Job: hold one end of a crawler's front wheel axle and let it slide fore and aft in the frame. Distances across are from the track's middle; heights are from the axle.

The block runs between two rails, 82 mm apart and level with the axle. The frame's wall is at 110, and 7 mm weld beads fill the corners between wall and rails. The axle's end is 34.95 mm thick from 72 to 108. An O-ring in a groove round it, at 74 to 76.7, keeps the oil in and seals against the block's bore. A metal face seal, 45 × 58 with a rubber ring, needs its standing seat here, opening at 63. The wheel's hub ends at 60.

Behind the block an arm, 20 wide and 75 high, pushes at 91 across. Two M12 screws, 27 mm above and below the axle, pass through from the front into the arm. A 10 mm pin, also from the front, must be able to lock the axle.

Worst push is 54 kN. It works in mud. 480 a year.

I mill the block from C45 flat bar. Its body is 110 mm long, 79 high and 29 thick. That leaves 3 mm of play between the rails and 2 mm to the wall, so some mud doesn't jam it. The two long edges next to the wall have 9 mm chamfers, which pass the 7 mm weld beads.

A round boss of 78 mm reaches inward to 63, 3 mm short of the wheel's hub. It holds the seal's seat, which is bored in one chucking with the 35 mm axle bore so that both run true.

The arm pushes straight on the back face: 54,000 N over about 1,140 mm² is 47 MPa. The screws only hold the two together. Their 13.5 mm holes pass the axle bore with 2.75 mm of wall. That is thin, but the push doesn't go through it.

The pin hole crosses the bore on the axle's centre line. Every block has it, so one part fits both sides.

CAD program (CadQuery, mm):

```python
"""Slide block. x runs fore and aft, y is height from the axle, z is the distance across from the track's middle."""

import math
import cadquery as cq

SIDES = (-1, 1)  # below and above the axle
LEAD_IN = 1
SHAFT_END_D = 35
SHOULDER = 72
WHEEL_SEAL = 45
SEAL_DEPTH, SEAL_RAMP, SEAL_LIP, SEAL_UNDERCUT = 9, 10, 7.9, 0.4  # the face seal's housing: a ramp behind a retaining lip, which lies so far outside the seal's bore
DISC_FROM = 63
DISC_TO = 79
SLIDE_L, SLIDE_H, SLIDE_OUT, SLIDE_BOSS_D, SLIDE_BOLT_Y, SLIDE_PIN_D = 110, 79, 108, 78, 27, 10
SLIDE_CHAMFER = 9  # to pass the 7 mm weld beads between rails and wall
ARM_A = 91


def seal_housing(bore, mouth, way):
    """From the mouth to the floor: lead-in, retaining lip, and the ramp that the rubber ring rolls on."""
    lip, lead, land, widest = bore / 2 + SEAL_LIP, 0.6, 1.2, 2.2
    floor = lip + SEAL_UNDERCUT - (SEAL_DEPTH - widest) * math.tan(math.radians(SEAL_RAMP))
    return [(r, mouth + way * depth) for r, depth in ((lip + lead, 0), (lip, lead), (lip, land), (lip + SEAL_UNDERCUT, widest), (floor, SEAL_DEPTH))]


END_SEAT = [*seal_housing(WHEEL_SEAL, DISC_FROM, 1), (SHAFT_END_D / 2 + LEAD_IN, SHOULDER), (SHAFT_END_D / 2, SHOULDER + LEAD_IN)]

block = (
    cq.Workplane("XY", origin=(0, 0, DISC_TO))
    .box(SLIDE_L, SLIDE_H, SLIDE_OUT - DISC_TO, centered=(True, True, False))
    .faces("<Z")
    .workplane()
    .circle(SLIDE_BOSS_D / 2)
    .extrude(DISC_TO - DISC_FROM)
    .faces(">Z")
    .edges("|X")
    .chamfer(SLIDE_CHAMFER)
)

seat = (
    cq.Workplane("XZ")
    .polyline([(0, DISC_FROM), *END_SEAT, (SHAFT_END_D / 2, SLIDE_OUT), (0, SLIDE_OUT)])
    .close()
    .revolve(360, (0, 0, 0), (0, 1, 0))
)

result = (
    block.cut(seat)
    .copyWorkplane(cq.Workplane("YZ"))
    .pushPoints([(s * SLIDE_BOLT_Y, ARM_A) for s in SIDES])
    .circle(13.5 / 2)
    .pushPoints([(0, ARM_A)])
    .circle(SLIDE_PIN_D / 2)
    .extrude(SLIDE_L / 2, combine="cut", both=True)
)
```
